- Presses on a cam to shut a cabinet door; it sits inside the hinge's arm.
- Datum: axis of a 4.5 mm pin across the arm; x rearward, z up.
- The arm is 14 mm wide inside. Its roof lies 3.9 mm from the pin's axis, falls 6° rearward and can take the reaction.
- The cam turns about (-8, -5.1). It is 7.2 mm wide, with a working radius of 6.5 mm on its upper side.
- Wanted: about 70 N toward the cam's pivot with the door open, and still pressing after the cam falls away near shut.
- 40,000 cycles, greased, in kitchen air.
- 3 million a year.

The force must act evenly across the cam, so I use a double torsion spring: two coils on the pin, joined by a bar that rides on the cam. The bar is straight for 7.8 mm, more than the cam's width. Two fixed legs, 8 mm long, bear under the roof.

The wire is 1.4 mm spring steel, 6.4 mm in mean diameter with about 3.6 turns a side once wound on the cam, as the program draws it. The whole is 13.6 mm wide, inside the 14 mm. A spring made to the drawn shape would not press: coil it 36° further open, with about 3.5 turns a side at 6.6 mm mean diameter. Wound 36°, each coil gives 206,000 × 1.4⁴ × 0.628 / (64 × 6.4 × 3.85) = 315 N mm, counting the legs' bending as 0.27 turn. At 8.5 mm lever, the two press with 74 N.

Stress is 32 × 315 / (π × 1.4³) = 1170 MPa, or about 1400 with the coil's curvature; life must be tested. The wound coil is 5 mm inside and stays clear of the pin. Phosphate and oil protect it, since electroplating can embrittle hard wire.

CAD program (CadQuery, mm):

```python
"""Spring, drawn in place on the open door's cam, wound 36°; free, it is unwound by that much.

Coiled about z, the pin's axis, from the middle outward; x points squarely at the roof, and the fixed legs point forward, along -y.
"""

from math import acos, atan2, cos, degrees, dist, hypot, radians, sin, tan
import cadquery as cq

FRONT_PIVOT, REAR_PIVOT = (-6, 15.8), (2, 7.5)  # x, z from the cabinet's front edge and side; the cam turns on the rear one
ARM_T = 1
ARM_NOSE = 3.4
ARM_SLOPE = 6
CAM_R = 6.5
SPRING_WIRE = 1.4
COIL_D = 6.4
COIL_PITCH = 1.5
COIL_TURNS = 3
COIL_X, FIXED_LEG, WORKING_LEG, BAR_R = 10, 8, 8.5, 2.2


def polar(start, length, angle):
    return start[0] + length * cos(radians(angle)), start[1] + length * sin(radians(angle))


def heading(a, b):
    return degrees(atan2(b[1] - a[1], b[0] - a[0]))


def apex(a, from_a, b, from_b):
    """The point at these distances from a and b, on the right of the way from a to b."""
    base = dist(a, b)
    return polar(a, from_a, heading(a, b) - degrees(acos((from_a**2 + base**2 - from_b**2) / (2 * from_a * base))))


def arm_top(x):
    return FRONT_PIVOT[1] + ARM_NOSE - (x - FRONT_PIVOT[0]) * tan(radians(ARM_SLOPE))


COIL = (COIL_X, arm_top(COIL_X) - (ARM_T + (COIL_D + SPRING_WIRE) / 2) / cos(radians(ARM_SLOPE)))  # the fixed legs lie under the arm's back
BAR = apex(COIL, hypot(WORKING_LEG, COIL_D / 2), REAR_PIVOT, CAM_R + SPRING_WIRE / 2)
COIL_WRAP = 360 * COIL_TURNS + 450 - ARM_SLOPE - heading(COIL, BAR) - degrees(atan2(WORKING_LEG, COIL_D / 2))
COIL_L = COIL_PITCH * COIL_WRAP / 360

coil = cq.Wire.makeHelix(COIL_PITCH, COIL_L, COIL_D / 2, center=cq.Vector(0, 0, COIL_PITCH / 2))
start, end = coil.positionAt(0), coil.positionAt(1)
start_dir, end_dir = coil.tangentAt(0), coil.tangentAt(1)

coiled = (
    cq.Workplane(cq.Plane(start, normal=start_dir))
    .circle(SPRING_WIRE / 2)
    .sweep(coil, isFrenet=True, transition="transformed")
)

# the fixed leg runs on from the coil's slanted end face, trimmed square at both ends
coil_end = coiled.faces(cq.selectors.NearestToPointSelector(start.toTuple())).val().outerWire()
leg_wire = cq.Solid.extrudeLinear(coil_end, [], cq.Vector(0, -FIXED_LEG - SPRING_WIRE, 0))
fixed_leg = (
    cq.Workplane(cq.Plane(start, normal=(0, -1, 0)))
    .rect(2 * SPRING_WIRE, 2 * SPRING_WIRE)
    .extrude(FIXED_LEG)
    .intersect(cq.Workplane(obj=leg_wire))
)

way = cq.Vector(end_dir.x, end_dir.y, 0).normalized()
leg_path = (
    cq.Workplane(cq.Plane(end, xDir=way, normal=way.cross(cq.Vector(0, 0, 1))))
    .lineTo(WORKING_LEG - BAR_R, 0)
    .tangentArcPoint((BAR_R, -BAR_R))
    .lineTo(WORKING_LEG, -end.z)
    .wire()
)
working_leg = (
    cq.Workplane(cq.Plane(end, normal=end_dir))
    .circle(SPRING_WIRE / 2)
    .sweep(leg_path, transition="transformed")
)

spring = coiled.union(fixed_leg).union(working_leg).mirror("XY", union=True)

result = spring
```
